The patient's foot stands on an aluminium footplate that meets the clinic floor at every step. This part goes between plate and floor, to give grip and save both from wear.

- The plate's underside is flat, 270 mm long and 110 mm wide. Its corners have radii of 42 mm at the heel and 30 mm at the toe.
- Four countersunk screws lie flush in it, with heads of 11.2 mm. They sit 32 mm each side of the centre line, 60 and 210 mm from the heel edge. They hold the sandal and must be reachable from below.
- Load: 500 N down, on a smooth floor that is wiped wet.
- Left and right feet are needed alike.
- 200 a year.

Rubber gives the grip, but only where it reaches the floor. Under a smooth sheet, water in the middle of the foot has 55 mm to go to the nearest edge; it stays there as a film, and the foot can slip. So I use grooved sheet, 3 mm thick over all: grooves 1 mm deep and 2 mm wide, every 8 mm, run across the foot and out at both edges. From under the 6 mm ribs between them the water has only 3 mm to go. The smooth face is glued. I have it cut on a steel-rule die, in one stroke with its holes, and glue it to the plate.

It follows the plate's outline exactly, so no metal edge meets the floor and no lip can catch. The outline and holes are symmetric about the centre line, so one die serves both feet.

The thickness is 3 mm. With the screw heads flush in the plate, that keeps all metal off the floor. A standing load of 500 N over the 21,000 mm² or so that the grooves leave of 28,000 is only 0.02 MPa. The holes are 12 mm, just over the 11.2 mm heads, so the sandal comes off without peeling the tread.

CAD program (FreeCAD, mm):

```python
"""Tread. x across from the centre line, y backward with the heel edge at y = 85, z up from the floor side."""

import FreeCAD as App
import Part
from FreeCAD import Vector

FOOT_W = 110
FOOT_Y = (-185, 85)
PAN_SCREWS, TREAD_HOLE = [(x, y) for x in (-32, 32) for y in (-125, 25)], 12
TREAD_T = 3
GROOVE_W, GROOVE_DEEP, GROOVE_STEP = 2, 1, 8  # they let the water out from under the foot


def upright_edges(shape, y):
    return [e for e in shape.Edges
            if abs(e.CenterOfMass.y - y) < 1e-4 and abs(e.CenterOfMass.z - TREAD_T / 2) < 1e-4]


def foot_shape(w, t):
    """A sole with rounded corners."""
    toe, heel = FOOT_Y
    sole = Part.makeBox(w, heel - toe, t, Vector(-w / 2, toe, 0))
    sole = sole.makeFillet(42, upright_edges(sole, heel))
    return sole.makeFillet(30, upright_edges(sole, toe))


t = TREAD_T
part = foot_shape(FOOT_W, t)

holes = [Part.makeCylinder(TREAD_HOLE / 2, t + 2, Vector(x, y, -1)) for x, y in PAN_SCREWS]
part = part.cut(holes)

grooves = []
for y in range(FOOT_Y[0] + GROOVE_STEP, FOOT_Y[1], GROOVE_STEP):  # across the floor side, and out at both edges
    grooves.append(Part.makeBox(2 * FOOT_W, GROOVE_W, GROOVE_DEEP + 1, Vector(-FOOT_W, y - GROOVE_W / 2, -1)))
part = part.cut(grooves)

result = part
Part.show(result)
```
